- Toothed track by which a CNC cutting machine drives its carriage (two lengths in line) and its cross beam (one length).
- Datum: the rack's mid-length and pitch line.
- Pinion: module 1.5, 20°, 20 teeth, 14 mm wide. It pulls with up to 350 N; on the carriage only 9 mm of its width engages.
- Seat: flat floor with a back wall 13.5 mm behind the pitch line. On the rail it is a channel 15.2 mm wide. Seven M4 threads, 257 mm apart and centred, lie 7.7 mm behind the pitch line.
- The two lengths in line have their middles 1559.8 mm apart (331 pitches), and the pinion must cross the joint.
- Stop buttons with 7.9 mm spigots, 2 mm long, sit over the outermost threads.
- A buffer passes 16 mm above the seat floor.
- Oiled, but open to grinding dust.
- 900 a year.

The pinion must run across a joint, so the length follows from the teeth: 331 of them, with the bar cut to 1559 mm. That leaves a 0.8 mm gap, and the two lengths can be set in pitch without their ends touching.

The bar is C45, 15 mm square, sawn, drilled, toothed and phosphated black. At 350 N over 9 mm of engaged width, tooth bending is about 350 / (9 x 1.5 x 0.48) = 54 MPa, which this steel carries without hardening.

The buffer passes 1 mm above the top face, so no screw head may stand proud. Counterbores 8 mm wide and 5 mm deep sink the M4 heads by 1 mm. The outermost two can also take the spigots of the stop buttons, so the stops need no holes of their own. The row of holes leaves 1.8 mm of steel both to the tooth roots and to the back.

The model, in build123d:

```python
"""Rack. Along x with its pitch line on y = 0; it ends short of half gaps, so that two lengths lie in pitch without touching."""

import math
from build123d import *

CLEAR = {2: 2.4, 3: 3.4, 4: 4.5, 5: 5.5, 6: 6.6, 8: 9}
MODULE = 1.5
PRESSURE = 20
TOOTH = math.pi * MODULE
RACK_TEETH, RACK_SIZE, RACK_L = 331, 15, 1559
RACK_BACK = RACK_SIZE - MODULE
RACK_HOLE_BACK, RACK_HOLE_PITCH, RACK_CBORE = 7.7, 257, (8, 5)
RACK_HOLES = [k * RACK_HOLE_PITCH for k in range(-3, 4)]


def outline(points, mode=Mode.ADD):
    area = sum(a[0] * b[1] - a[1] * b[0] for a, b in zip(points, [*points[1:], points[0]]))
    Polygon(*(points if area > 0 else points[::-1]), align=None, mode=mode)


root, lean = -1.25 * MODULE, math.tan(math.radians(PRESSURE))
flanks = [(s * (TOOTH / 4 - y * lean), y) for s, y in ((-1, root), (-1, MODULE), (1, MODULE), (1, root))]
teeth = [((k - RACK_TEETH // 2) * TOOTH + x, y) for k in range(RACK_TEETH) for x, y in flanks]
with BuildPart() as rack:
    with BuildSketch():
        outline([(-RACK_L / 2, -RACK_BACK), (-RACK_L / 2, root), *teeth, (RACK_L / 2, root), (RACK_L / 2, -RACK_BACK)])
    extrude(amount=RACK_SIZE)
    with Locations(*[(x, -RACK_HOLE_BACK, RACK_SIZE) for x in RACK_HOLES]):
        CounterBoreHole(CLEAR[4] / 2, RACK_CBORE[0] / 2, RACK_CBORE[1], RACK_SIZE)

result = rack.part
```
